This lever swings one leg of a toy spider. 200,000 a year. Datum: its upright pivot axis, z = 0 at the leg's hub; x points to the leg. Sizes in mm.

- Turns in 4.35 holes at z −8.4 to −3.7 and z 10 to 12.8. Their mouths are chamfered, by 0.4 at z −3.7 and by 0.7 at z 10.
- Driven 9 behind the pivot, by a 5.15 slot in a bar that moves ±1.75. On one side of the toy the bar lies at z 3.85 to 6.25, on the other at 1.25 to 3.65; the way past the other level is clear.
- Leaves the belly through a notch that lets a width of 4.6 pass over the whole swing, open from z −4 up to 10.
- Carries the leg on a level 4 pin at x = 21. The leg's hollow is 4.1 wide at the hub. From that pin, the hollow's roof runs from (−2.3, 6.7) to (4.6, 17.4), and the leg's rear top corner is at (−3.6, 8.4). The leg rests there, may rise 8 degrees, then stops.
- 10 N sideways at the claw, 113 from the pivot.
- Runs without service.

The claw's 10 N becomes 10 × 113 / 9 = 126 N at the drive, and that sizes the lever. Acetal bears it, and slides well in its holes.

The tail's pin is 5 mm thick. With the higher bar the load acts 4.25 mm above its root: 126 × 4.25 / 12.3 = 43.5 MPa. A blend of 0.3 mm eases the corner. The pin reaches through both bar levels, so the same lever works on either side.

Pivot pins of 4.2 mm are moulded on above and below, with lead-ins for blind assembly. The stub is 4 mm thick and thins upward by 0.55 degrees a side, to follow the leg's hollow closely. Its nose rises along the hollow's roof and carries the resting leg. A step 16.3 mm from the pivot meets the leg's rear corner after 8 degrees.

The mould parts on the upright middle plane, so pins and hub hole need no slides. A hole across the tail thins its thick end.

The model, in CadQuery:

```python
"""Short lever."""

import math
import cadquery as cq

RIM = 35  # head and abdomen stand on the belly at this height
WALL = 1.6
HUB_Z = 25
HUB_REACH = 21  # from the upright pivot inside the thorax to the hub
THIGH = ([(-3.6, 8.4), (3.2, 18.6), (10.4, 27.6), (15, 32.5)], [(5.6, -3.8), (10.2, 1.4), (14.6, 9.9), (23, 25)], (9, 9), 1.5)
TUB_FLOOR = 15
BAR_Z, BAR_T, BAR_GAP = 28.75, 2.4, 0.2  # BAR_Z is midway between the two bars
LONG_TAIL, SHORT_TAIL = 18, 9
LEVER_T, LEVER_LOW, LEVER_TOP, LEVER_BACK, TAIL_TOP, TAIL_W = 4, -3.6, 8.7, 3.3, 0.8, 6
PIVOT_D = 4.2
PIVOT_TOP = 37.8
TAIL_PIN_D = {LONG_TAIL: 4, SHORT_TAIL: 5}
PIN_PLAY = 0.15
LEAD_IN = 0.7
STUD_D = 4
LIFT = 8
ROOF = [(-2.3, 6.7), (4.6, 17.4), (15, 29.5), (15.3, 34.6), (24.6, 43.2), (27.5, 39.7), (42, 39), (53.8, 36.5), (54.6, 40.6), (63.3, 34.3), (77, 20.2), (85.3, 8.2), (88, 3)]


def slope(degrees):
    return math.tan(math.radians(degrees))


def turned(profile, at=(0, 0)):
    """A body of revolution about z from points (radius, z)."""
    body = cq.Workplane("XZ").polyline(profile).close().revolve(360, (0, 0), (0, 1))
    return body.rotate((0, 0, 0), (0, 0, 1), 53).translate((*at, 0))


tail = SHORT_TAIL

thigh_x, thigh_z = THIGH[0][0]
crown = thigh_x * math.cos(math.radians(LIFT)) - thigh_z * math.sin(math.radians(LIFT))
(x0, z0), (x1, z1) = ROOF[:2]
on_roof = lambda share: (x0 + (x1 - x0) * share, z0 + (z1 - z0) * share)
low, shoulder, r = -STUD_D, RIM - HUB_Z - 0.3, TAIL_PIN_D[tail] / 2
nose = [(3, low), (5.5, 0), (7, 15.5), on_roof(0.98), on_roof(0.7), (-0.8, 5.2), (crown, 5.2), (crown, LEVER_TOP)]
side = [(-LEVER_BACK, LEVER_LOW), (HUB_REACH - 4, LEVER_LOW), (HUB_REACH - 3, low), *[(HUB_REACH + x, z) for x, z in nose], (-LEVER_BACK, LEVER_TOP)]
part = (
    cq.Workplane("XZ")
    .polyline(side).close()
    .moveTo(HUB_REACH, 0).circle((STUD_D + PIN_PLAY) / 2)
    .extrude(LEVER_T, both=True)
)

# the flanks follow the draft of the leg's hollow, 0.07 clear on each side
half = lambda z: LEVER_T / 2 - (z - low) * slope(0.55)
hollow = (
    cq.Workplane("YZ", origin=(-tail, 0, 0))
    .polyline([(way * half(z), z) for way, z in ((1, low - 1), (1, HUB_REACH), (-1, HUB_REACH), (-1, low - 1))]).close()
    .extrude(tail + 2 * HUB_REACH)
)
part = part.intersect(hollow)
part = part.edges("|X").edges(">Z").chamfer(0.4)

part = part.union(
    cq.Workplane("XY", origin=(0, 0, LEVER_TOP))
    .box(2 * LEVER_BACK, 2.4, shoulder - LEVER_TOP, centered=(True, True, False))
)
flank = [(-tail - r - 0.4, 1.1), (-tail - 1.1, r + 0.4), (-LEVER_BACK + 0.5, TAIL_W / 2), (0, TAIL_W / 2 - 0.4), (2.6, LEVER_T / 2 - 0.2)]
part = part.union(
    cq.Workplane("XY", origin=(0, 0, LEVER_LOW))
    .polyline([*flank, *[(x, -y) for x, y in flank[::-1]]]).close()
    .extrude(TAIL_TOP - LEVER_LOW)
)

# pins with lead-ins, and a blend at the roots of the lower pivot pin and the tail's pin
pivot_r, foot, top = PIVOT_D / 2, TUB_FLOOR + WALL + 0.3 - HUB_Z, PIVOT_TOP + LEAD_IN - HUB_Z
part = part.union(turned([(0, foot), (pivot_r - 0.4, foot), (pivot_r, foot + 0.4), (pivot_r, LEVER_LOW - 0.3), (pivot_r + 0.3, LEVER_LOW), (pivot_r, LEVER_LOW + 0.3),
                          (pivot_r, top - LEAD_IN), (pivot_r - LEAD_IN, top), (0, top)]))
top = BAR_Z + BAR_GAP / 2 + BAR_T + 1 - HUB_Z
part = part.union(turned([(0, TAIL_TOP), (r + 0.3, TAIL_TOP), (r, TAIL_TOP + 0.3), (r, top - 1), (r - 0.9, top), (0, top)], (-tail, 0)))

# cores out the tail's end
part = part.cut(
    cq.Workplane("XZ")
    .moveTo(-tail - 0.4, (LEVER_LOW + TAIL_TOP) / 2).circle(1.8 / 2)
    .extrude(TAIL_W, both=True)
)

result = part
```
